Brackets ride astride a narrow curved ledge on a vibrating feeder, one leg on each side. The ledge is held at its start and would whip at its free end. This part supports it from an arm below.

Datum: the ledge's upright axis, heights above the bench, angles negative clockwise.
- Ledge: 9.5 mm wide, falling outward at 10°, outer edge at radius 231 mm, free end at -42.5°. Its underside, at mid-width, is at 350.9 mm at -6° and falls 30 mm a turn clockwise.
- Arm: flat top at 336 mm, from -4° to -10°.
- Rod: 4 mm thick, straight, lying on the arm. Its axis runs from radius 229.4 mm at -2.7° to radius 203 mm at -35.6°, and so crosses under the ledge; the support must clear it.
- Brackets: 13.8 mm between the legs, which reach 12.4 mm below the ledge's top. They may shift sideways by 2.2 mm and must touch nothing but the ledge.
- Shaking at about 100 Hz; the brackets weigh 13 g each.
- 120 a year.

Only the space between the legs is free, so the support must be thin and deep: a strip on edge under the middle of the ledge. At 1.9 mm thick it leaves about 1.6 mm to a leg's tip, even when the bracket has shifted fully and leans with the ledge.

It runs from -6.2° to -40°, 134 mm, and so backs the ledge to within 10 mm of its tip. Its start clears the rod by 0.5 mm, so it can't begin any earlier on the arm. A flat foot 16 mm long stands on the arm, where the strip is 14.7 mm high. From there the lower edge tapers up to leave 3 mm at the tip: depth where the bending is greatest, and little weight at the end that would whip. The upper edge falls with the ledge.

Laser cutting gives both sloping edges in one pass, and rolling gives the 227 mm radius. Stainless 304 welds to ledge and arm alike.

CAD program (CadQuery, mm):

```python
"""Ledge keel. Stands on the ledge arm, between the parts' legs, and keeps the ledge's free end from whipping.

Drawn about the ledge's axis with its start at 0° and its foot at z = 0; in place it is turned to -6.2° and stands 336 mm above the bench.
"""

import math
import cadquery as cq

SHEET = 1.9
PLATE = 3.04
LEDGE_R, LEDGE_W, LEDGE_Z, LEDGE_BANK, LEDGE_PITCH, LEDGE_ANGLES = 231, 9.5, 354.3, 10, -30, (22, -42.5)
KEEL_ANGLES, KEEL_R, KEEL_FOOT, KEEL_TIP_H = (-6.2, -40), LEDGE_R - (LEDGE_W - SHEET) / 2, 16, 3
LEDGE_ARM_Z = 333
KEEL_Z = LEDGE_ARM_Z + PLATE


def polar(r, angle):
    return (r * math.cos(math.radians(angle)), r * math.sin(math.radians(angle)))


def facing(angle, r=0, z=0):
    """An upright plane that looks outward: x anticlockwise, y up."""
    return cq.Plane(origin=(*polar(r, angle), z), xDir=(*polar(1, angle + 90), 0), normal=(*polar(1, angle), 0))


def top(r, angle):
    return LEDGE_Z + LEDGE_PITCH * (LEDGE_ANGLES[0] - angle) / 360 + (LEDGE_R - r) * math.tan(math.radians(LEDGE_BANK))


def underside(r, angle):
    return top(r, angle) - SHEET / math.cos(math.radians(LEDGE_BANK))


def sector(inner, outer, start, end):
    """Part of a ring."""
    middle = (start + end) / 2
    return (
        cq.Workplane("XY")
        .moveTo(*polar(inner, start))
        .lineTo(*polar(outer, start))
        .threePointArc(polar(outer, middle), polar(outer, end))
        .lineTo(*polar(inner, end))
        .threePointArc(polar(inner, middle), polar(inner, start))
        .close()
    )


def corner(plane, *points, reach=15):
    """A corner to cut off a rolled strip, square to the strip."""
    return cq.Workplane(plane).polyline(points).close().extrude(reach, both=True)


angle = KEEL_ANGLES[0] - KEEL_ANGLES[1]
half, (high, low) = KEEL_R * math.sin(math.radians(angle) / 2), (underside(KEEL_R, a) - KEEL_Z for a in KEEL_ANGLES)
plane = facing(-angle / 2, KEEL_R)
keel = (
    sector(KEEL_R - SHEET, KEEL_R, 0, -angle)
    .extrude(high)
    .cut(corner(plane, (half, high), (-half, high), (-half, low)))
    .cut(corner(plane, (half - KEEL_FOOT, 0), (-half, 0), (-half, low - KEEL_TIP_H)))
)

result = keel
```
